This piece is the hinge bearing of a drive chain. It ties two side plates into a link, a pin swings inside it, and a roller turns on it. Positions are measured along its axis from mid-length.

- Side plates: 6 mm thick, from 12.75 to 18.75 mm on each side, with 18.50 mm holes. They must sit fast, held by this piece alone.
- Pin: 14.62 mm across, right through, swinging 30 degrees under load. At the chain's ends a 14.63 mm pin is fitted by hand, and the hole must be at least 14.68 mm after assembly.
- Roller: 18.80 mm bore, 25.1 mm long, running free.
- The next link's plates face it at 19.05 mm on each side. Oil must get in between the plates.
- Width of the finished link: 37.92 mm at most.
- Load: 26.7 kN across the axis.
- Wear: 0.76 mm a joint, shared with the pin.
- Quantity: 400,000 a year.

The bore has to resist wear while the wall takes shocks, so the steel is 16MnCr5, case-hardened 0.5 mm deep on the bore. Half of the 0.76 mm of wear stays inside that case. The wall is 1.91 mm and keeps a tough core.

It is cold-extruded, which leaves no seam in the bearing face, and ground only on the outside. At 18.59 mm it is 0.09 mm tight in the plates and leaves the roller 0.21 mm of play. The bore is 14.77 mm because the press fit squeezes its ends, to about 14.71 mm.

The length of 37.7 mm puts each end 0.1 mm proud of its plate. The ends then rub on the next link's plates and keep a gap open for oil. Pressure from the pin is 26,700 / (37.7 x 14.62) = 48 MPa. A 30-degree lead-in, 0.5 mm long, brings each end down to 18.0 mm, so it enters the hole without shaving it.

The model, in CadQuery:

```python
"""Bush."""

import math

import cadquery as cq

BUSH_BORE = 14.77  # the press fit closes its ends to 14.71; ISO 606 asks 14.68 at least
BUSH_LENGTH = 37.7  # as extruded, 37.92 at most; the ends stand proud of the inner plates and leave a gap for oil
BUSH_D = 18.59  # 0.09 tight in the inner plates, which nothing else holds
BUSH_LEAD_IN = 0.5  # along the axis
LEAD_IN_ANGLE = 30  # from the axis, so that the bush does not shave the plate's hole

end = BUSH_LENGTH / 2
end_radius = BUSH_D / 2 - BUSH_LEAD_IN * math.tan(math.radians(LEAD_IN_ANGLE))

result = (
    cq.Workplane("XZ")
    .polyline(
        [
            (BUSH_BORE / 2, -end),
            (end_radius, -end),
            (BUSH_D / 2, -end + BUSH_LEAD_IN),
            (BUSH_D / 2, end - BUSH_LEAD_IN),
            (end_radius, end),
            (BUSH_BORE / 2, end),
        ]
    )
    .close()
    .revolve(360, (0, 0, 0), (0, 1, 0))
)
```
